Please design the lid of a drone's battery cage, 316 x 316 mm outside. Datum is the cage's centre, with y toward the tail.

- Four corner posts take M3 screws at (±151.5, ±151.5).
- A camera shelf lies on the front edge, with M3 screws at (±30, -149).
- A nylon mast, 7 mm in x and 13 mm in y, comes up through the lid at (0, -30) and must be held sideways.
- Four battery leads, 11 mm thick, rise through the lid at x = ±22, y = 50 and 75. The two batteries slide in from the tail with these leads attached, and the leads may not touch a bare metal edge. Bought push-on rubber trim for 1.5 mm sheet grips 5 mm of the edge.

The lid stiffens the cage but carries no batteries. It should be light and let air through. We make 100 a year.

The leads have to travel in with the batteries, so a hole won't do: the lid needs a notch open to the tail. I make it 76 mm wide, reaching forward to y = 30, with 12 mm corner radii that the trim can follow. With 1.5 mm of trim inside the edge, the leads keep 9 mm clear at the sides and more at the front.

The lid is flat 7075-T6 sheet, 1.5 mm thick to suit the stock trim, laser cut and anodised. A laser needs no tool at 100 a year, and the pattern of slots costs only cutting time.

Slanted slots, 11 mm wide, save weight and pass air. Beside the notch they start further out or are left off, so the trim has its 5 mm of plain sheet and a few millimetres remain. The mast's opening is 7.4 x 13.4 mm, 0.2 mm clear all round, which holds it sideways yet lets the lid drop on.

The part in CadQuery (millimetres):

```python
"""Cage lid."""

import math

import cadquery as cq

CLEAR = {3: 3.4, 4: 4.5, 5: 5.5, 6: 6.6, 8: 9}
NYLON_PLAY = 0.2  # gap on each side of the nylon mast
CAGE = 316
PANEL_T = 1.5
POST = 10
SLOT_W = 12.5
LID_SLOTS = [((17, 35), (35, 17)), ((17, 83), (83, 17)), ((17, 131), (131, 17)), ((84, 100), (120, 136)), ((100, 84), (136, 120)), ((120, 62), (138, 80)), ((62, 120), (80, 138))]
LEAD_NOTCH_Y = 30
LEAD_NOTCH_W = 76
LEAD_NOTCH_R = 12
TRIM_GRIP = 5
SHELF_LAP = 18
SHELF_SCREWS = (-30, 30)
MAST = (7, 13)
SERVO_LEAD_AT = (-30, -20)
POST_AT = CAGE / 2 - PANEL_T - POST / 2


def four(x, y):
    return [(sx * x, sy * y) for sx in (-1, 1) for sy in (-1, 1)]


def slot(start, end, width):
    dx, dy = end[0] - start[0], end[1] - start[1]
    return (
        cq.Workplane("XY")
        .center((start[0] + end[0]) / 2, (start[1] + end[1]) / 2)
        .slot2D(math.hypot(dx, dy) + width, width, math.degrees(math.atan2(dy, dx)))
        .extrude(PANEL_T)
    )


def lead_notch():
    """Open to the door, so that the packs slide in with their leads."""
    return (
        cq.Workplane("XY")
        .box(LEAD_NOTCH_W, CAGE - LEAD_NOTCH_Y, PANEL_T, centered=(True, False, False))
        .edges("|Z")
        .edges("<Y")
        .fillet(LEAD_NOTCH_R)
        .translate((0, LEAD_NOTCH_Y, 0))
    )


def mast_slot():
    return (
        cq.Workplane("XY")
        .center(0, SERVO_LEAD_AT[0])
        .rect(MAST[0] + 2 * NYLON_PLAY, MAST[1] + 2 * NYLON_PLAY)
        .extrude(PANEL_T)
    )


beside_notch = LEAD_NOTCH_W / 2 + TRIM_GRIP + SLOT_W - 3.5
lid = (
    cq.Workplane("XY")
    .box(CAGE, CAGE, PANEL_T, centered=(True, True, False))
    .edges("|Z")
    .fillet(3)
)
for start, end in LID_SLOTS:
    for sx, sy in four(1, 1):
        shift = max(0, beside_notch - start[0]) if sy > 0 else 0
        if start[0] + shift < end[0]:
            lid = lid.cut(slot((sx * (start[0] + shift), sy * (start[1] - shift)), (sx * end[0], sy * end[1]), SLOT_W - 1.5))

screws = (
    cq.Workplane("XY")
    .pushPoints(four(POST_AT, POST_AT) + [(x, SHELF_LAP / 2 - CAGE / 2) for x in SHELF_SCREWS])
    .circle(CLEAR[3] / 2)
    .extrude(PANEL_T)
)

result = lid.cut(lead_notch()).cut(mast_slot()).cut(screws)
```
